An upright shaft swings one powered door of a delivery robot, four to a robot and 12,000 a year. Heights count from the lower deck's top face: the upper deck's underside is at 331 mm, give or take a few tenths, and 6 x 13 x 5 mm ball bearings lie with their inner faces at 6.5 and 324.5; two 3 mm thick arms, 114 mm long, are welded on with their undersides at 8.5 and 307 and must point exactly the same way, and a gear 12.5 mm high sits on the upper arm, both arms and gear being bored to suit. The gear brings at most 1.25 N m, and the lower end of the door should not trail by more than 1 mm.

Torque enters at the top and half the door hangs at the bottom, so twist sets the diameter. With all 1.25 N m on the lower arm, 295 mm away, a 10 mm steel shaft turns 0.0048 rad, which is 0.5 mm at the arm's end. At 8 mm it would be 1.3 mm. I take bright S355 bar, which welds well.

The ends are turned to 6 mm journals. An 8 mm collar at the bottom stands on the inner ring only and carries the weight. At the top the shoulder stops 1 mm short of its bearing, so the decks' spacing can vary without clamping the shaft.

A flat 3.5 mm from the axis at each end points the arms roughly and drives the gear. Both are milled in one set-up, so they agree, but an arm needs 0.03 mm of play at the flat to slip on, and that lets it turn 0.008 rad either way, or 1 mm at its end. So a jig with a bar through the eyes of both arms lines them up while they are welded. The flats end at 11.5 and 307 mm, which gives each arm a step to be welded against. Zinc follows the welding, with the journals masked.

The model, in build123d:

```python
"""Door shaft."""

from build123d import *

PLATE_T = 3
TIER = 334
SHAFT_D, SHAFT_FLAT, JOURNAL_D, COLLAR = 10, 3.5, 6, (8, 0.6)
BEARING = (6, 13, 5)  # 686
BLOCK_H = 6.5
SHAFT_FLOAT = 1
LINK_T = 3
LINK_Z = (8.5, TIER - PLATE_T - 24)  # undersides of the bottom and the top arm, above the deck


def block(x0, x1, y0, y1, z0, z1):
    return Solid.make_box(x1 - x0, y1 - y0, z1 - z0, Plane((x0, y0, z0)))


def turned(profile):
    """A piece turned about Z from its (radius, z) outline."""
    with BuildPart() as piece:
        with BuildSketch(Plane.XZ):
            Polygon(*profile, align=None)
        revolve(axis=Axis.Z)
    return piece.part


SHAFT_ROOM = TIER - PLATE_T  # between two decks; the shaft's origin lies on the lower one
FLAT_ENDS = (LINK_Z[0] + LINK_T, LINK_Z[1])  # the arms are welded against the flats' ends, in a jig whose bar passes both eyes

r, j, seat = SHAFT_D / 2, JOURNAL_D / 2, BLOCK_H - BEARING[2] + 0.3
end = [(0, seat), (j - 0.4, seat), (j, seat + 0.4), (j, BLOCK_H), (COLLAR[0] / 2, BLOCK_H), (COLLAR[0] / 2, BLOCK_H + COLLAR[1]), (r, BLOCK_H + COLLAR[1])]
with BuildPart() as shaft:
    add(turned(end + [(radius, SHAFT_ROOM - z - SHAFT_FLOAT * (z >= BLOCK_H)) for radius, z in reversed(end)]))
    add([block(SHAFT_FLAT, 10, -5, 5, 0, FLAT_ENDS[0]), block(SHAFT_FLAT, 10, -5, 5, FLAT_ENDS[1], SHAFT_ROOM)], mode=Mode.SUBTRACT)

result = shaft.part
```
